A therapist's hand control needs a parking place on the side of a console.

- The control is 20 thick, 50 wide and 110 high, has edges rounded to a radius of 4 mm, weighs 110 g and is put in and taken out from above with one hand.
- Its ten keys are on the outward face. The lowest keys' edges start 31 mm above its bottom, and all must work while it is parked.
- A cord of 3.2 mm leaves the middle of the bottom through an 8 mm sleeve 12 mm long. The cord stays plugged in, so it must go in sideways.
- The console's side is a flat, upright aluminium face; the control's middle stands 12.5 mm out from it.
- The machine goes through doorways: stay within 30 mm of that face.
- 200 needed a year.

The control weighs next to nothing, so this is a folded pocket of 2 mm sheet, cut and bent from one blank. 5052-H32 takes the tight bends, 2 mm inside, and can be welded to the console's side by its back.

The pocket is 21 × 51 mm inside, half a millimetre clear all round. The back is 44 high to steady the control. The front lip is only 20, which leaves 11 mm below the lowest keys. At each end a tab 30 high stops it sliding out sideways. The tabs end short of the front face, so fingers can grip the control.

A 9 mm hole in the floor takes the cord's sleeve. A 5 mm slot runs from it out through one end, so the cord slips in while the control is held above. The tab at that end hangs over the slot's mouth, so the cord first goes round the tab's front edge, where the gap to the lip is about 5 mm. The pocket stands 25 mm out from the console.

The part in CadQuery (millimetres):

```python
"""Pendant holster. A pocket with a tab at each end; origin under the pendant's middle."""

import cadquery as cq

PENDANT = (20, 50, 110)
HOLSTER_T, HOLSTER_H, HOLSTER_LIP, HOLSTER_TABS = 2, 44, 20, (30, 6)  # the end tabs' height and reach

t, r, (tab_h, reach) = HOLSTER_T, 1.5 * HOLSTER_T, HOLSTER_TABS
x, y = ((size + 1 + t) / 2 for size in PENDANT[:2])
x_in, x_out = x - t / 2, x + t / 2
y_in, y_out = y - t / 2, y + t / 2

# back, floor and front lip
pocket = (
    cq.Workplane("XZ")
    .polyline([
        (-x_out, HOLSTER_H), (-x_out, -t), (x_out, -t), (x_out, HOLSTER_LIP),
        (x_in, HOLSTER_LIP), (x_in, 0), (-x_in, 0), (-x_in, HOLSTER_H),
    ])
    .close()
    .extrude(y - r, both=True)
)
pocket = pocket.edges("|Y").edges(">>Z[1]").fillet(r - t / 2)
pocket = pocket.edges("|Y").edges("<Z").fillet(r + t / 2)
pocket = pocket.edges("|X").edges(">X").fillet(4)

# back and end tabs
tabs = (
    cq.Workplane("XY", origin=(0, 0, HOLSTER_H - tab_h))
    .polyline([
        (reach, -y_out), (-x_out, -y_out), (-x_out, y_out), (reach, y_out),
        (reach, y_in), (-x_in, y_in), (-x_in, -y_in), (reach, -y_in),
    ])
    .close()
    .extrude(tab_h)
)
tabs = tabs.edges("|Z").edges(">>X[1]").fillet(r - t / 2)
tabs = tabs.edges("|Z").edges("<X").fillet(r + t / 2)
tabs = tabs.edges("|Y").edges(">X").fillet(4)

hole = cq.Workplane("XY").circle(9 / 2).extrude(-t)
slot = cq.Workplane("XY").center(0, PENDANT[1] / 2).slot2D(PENDANT[1] + 5, 5, 90).extrude(-t)  # lets the cord out

result = pocket.union(tabs).cut(hole).cut(slot)
```
